- Grips four leads at the tip of a robot's forearm, so that the joint's ±180° twist ends there and not at their plugs.
- Datum: the forearm's axis.
- Room: a round pocket Ø94 in the wrist, left 7 mm deep once the forearm tube is screwed on. The tube's end and the pocket's floor press on a ring from R42 to R47; inside R42 both are open.
- Leads: Ø6 at (−35, 5.7) and (−33, 15.8); Ø5 at (−35, −5.7) and (−33, −15.8).
- Every lead already has a plug of 13 × 10 mm on its end.
- Traces of grease and paint.
- 300 a year.

The tube and the wrist already close on each other with screws, so they can do the clamping. I cut a rubber disc of Ø93.4, 8 mm thick, which they squeeze to 7. No screw or clamp of its own is needed.

The plugs are far larger than the leads and can't go through the holes. So a slit 1 mm wide runs from each hole to the rim, and the leads are laid in from the side. The slits cross the clamped ring, where the squeeze narrows them.

Each hole has the diameter of its lead. The pressure acts only on the outer ring, and grips the leads by pushing rubber inward. How much twist that holds must be tested. If it slips, smaller holes are the first remedy.

Fluororubber stands the grease, and a water jet cuts outline, holes and slits together. A steel-rule die won't do: in rubber 8 mm thick, the strip between two blades 1 mm apart would jam.

CAD program (build123d, mm):

```python
"""Lead holder. Squeezed between forearm tube and wrist, it grips the wrist's leads, so that the joint twists them and not their plugs. They go in through its slits."""

import math
from build123d import *

TIP_PILOT = 94
HOLDER_FREE = 8
CRADLE_ROWS = (5.7, 15.8)
WRIST_LEAD_D = 6
LEAD_D = 5


def corners(w, h, centre=(0, 0)):
    return [(centre[0] + i * w / 2, centre[1] + j * h / 2) for i, j in ((1, 1), (-1, 1), (-1, -1), (1, -1))]


def facing_up(face):
    return face if face.normal_at().Z > 0 else -face


def rounded(before, p, after, size):
    """Where the corner at p starts, its middle, and where it ends; a negative size is a chamfer."""
    a, b = (before - p).normalized(), (after - p).normalized()
    half = math.acos(max(-1, min(1, a.dot(b)))) / 2
    leg = size / math.tan(half) if size > 0 else -size
    return p + a * leg, p + (a + b).normalized() * (size / math.sin(half) - size) if size > 0 else None, p + b * leg


def wire_through(runs, last):
    edges = []
    for (start, middle, end), following in zip(runs, [*(run[0] for run in runs[1:]), last]):
        if (end - start).length > 1e-6:
            edges.append(Edge.make_line(start, end) if middle is None else Edge.make_three_point_arc(start, middle, end))
        if (following - end).length > 1e-6:
            edges.append(Edge.make_line(end, following))
    return Wire(edges)


def outline(points):
    """A face through corners (u, v), or (u, v, radius) where they are rounded; a negative radius is a chamfer."""
    at = [Vector(*point[:2]) for point in points]
    runs = [rounded(at[k - 1], at[k], at[(k + 1) % len(at)], point[2] if len(point) > 2 else 0) for k, point in enumerate(points)]
    return facing_up(Face(wire_through(runs, runs[0][0])))


def oblong(w, h, r=0, centre=(0, 0)):
    return outline([(*p, r) for p in corners(w, h, centre)])


def between(u0, u1, v0, v1, r=0):
    return oblong(abs(u1 - u0), abs(v1 - v0), r, ((u0 + u1) / 2, (v0 + v1) / 2))


def disc(d, centre=(0, 0)):
    return Face(Wire.make_circle(d / 2, Plane((*centre, 0))))


def cut(*tools):
    add(list(tools), mode=Mode.SUBTRACT)


def drill(*holes):
    cut(*[tool for group in holes for tool in group.tools()])


def sheet_of(sketch, thickness, *holes):
    with BuildPart() as part:
        extrude(sketch, thickness, dir=(0, 0, 1))
        if holes:
            drill(*holes)
    return part.part


HELD_LEADS = [(d, (u, side * v)) for u, v in zip((-35, -33), CRADLE_ROWS) for d, side in ((WRIST_LEAD_D, 1), (LEAD_D, -1))]

with BuildSketch() as shape:
    Circle(TIP_PILOT / 2 - 0.3)
    for d, (u, v) in HELD_LEADS:
        add([disc(d, (u, v)), between(u, math.copysign(TIP_PILOT, u), v - 0.5, v + 0.5)], mode=Mode.SUBTRACT)

result = sheet_of(shape.sketch, HOLDER_FREE)
```
